The saw motor of a stone saw hangs under this plate, between two upright cheeks whose inner faces are 220 mm apart. Measure x along the motor from the blade's plane and y from the middle. The motor's foot spans x −188 to −32 and y ±108 and is 16 mm thick, with holes for M10 at x −165 and −55, y ±94, and for 10 mm dowels at x −120, y ±94. A 56 mm terminal post rises at x −120, y 0, and a 14 mm water port at x −54, y 31. Two M10 cap screws higher up, at x −54, y ±31, must go in from below. Motor, blade and the guard on the motor's face weigh 41 kg; the cut adds 800 N at the blade's rim, up to 330 mm below the motor's foot. Constant spray. 60 a year.

The loads are small for steel; what counts is that the blade runs true to the head. So the seat is a thick plate, 156 × 220 × 20 mm, welded between the cheeks, and its underside is ground and drilled only after welding. Weld distortion then does not reach the motor. The welds run along the top of the plate only: the foot leaves 2 mm to each cheek, too little for a fillet below.

It is laser-cut from S235, and painted together with the cheeks against the spray; the ground face is masked, and greased before the motor goes on. Four M10 threads go right through the 20 mm, so an M10 × 35 screw through the 16 mm foot engages 19 mm. Two 10 mm dowels put a replacement motor back in line.

A 64 mm window clears the terminal post. Two 22 mm holes at x −54 let the upper cap screws, with 16 mm heads, and their key pass up from below. The water port uses one of these holes, so it needs no opening of its own.

CAD program (FreeCAD, mm):

```python
"""Gooseneck seat."""

import math

import FreeCAD as App
import Part
from FreeCAD import Vector


def both(size, middle=0):
    return middle - size, middle + size


def polar(radius, angle):
    return radius * math.cos(math.radians(angle)), radius * math.sin(math.radians(angle))


def bolt_circle(d, count, start=0):
    return [polar(d / 2, start + 360 * k / count) for k in range(count)]


PLATE = 20
DOWEL = 10
ACCESS = 22
CROWN_SCREWS = bolt_circle(124, 6, 30)
NECK_W = 220
SEAT_X = (-188, -32)
SEAT_WINDOW = 64
TERMINAL_X = -120
SPINDLE_FEET = both(94)
SPINDLE_BOLTS = [(x, y) for x in (-165, -55) for y in SPINDLE_FEET]
SPINDLE_DOWELS = [(TERMINAL_X, y) for y in SPINDLE_FEET]


def holes(points, d, depth):
    return [Part.makeCylinder(d / 2, depth, Vector(x, y, 0)) for x, y in points]


plate = Part.makeBox(SEAT_X[1] - SEAT_X[0], NECK_W, PLATE, Vector(SEAT_X[0], -NECK_W / 2, 0))
plate = plate.cut(
    holes(SPINDLE_BOLTS, 10, PLATE)
    + holes([(TERMINAL_X, 0)], SEAT_WINDOW, PLATE)
    + holes([(x, y) for x, y in CROWN_SCREWS if x < SEAT_X[1]], ACCESS, PLATE)
    + holes(SPINDLE_DOWELS, DOWEL, PLATE)
)

result = plate
Part.show(result)
```
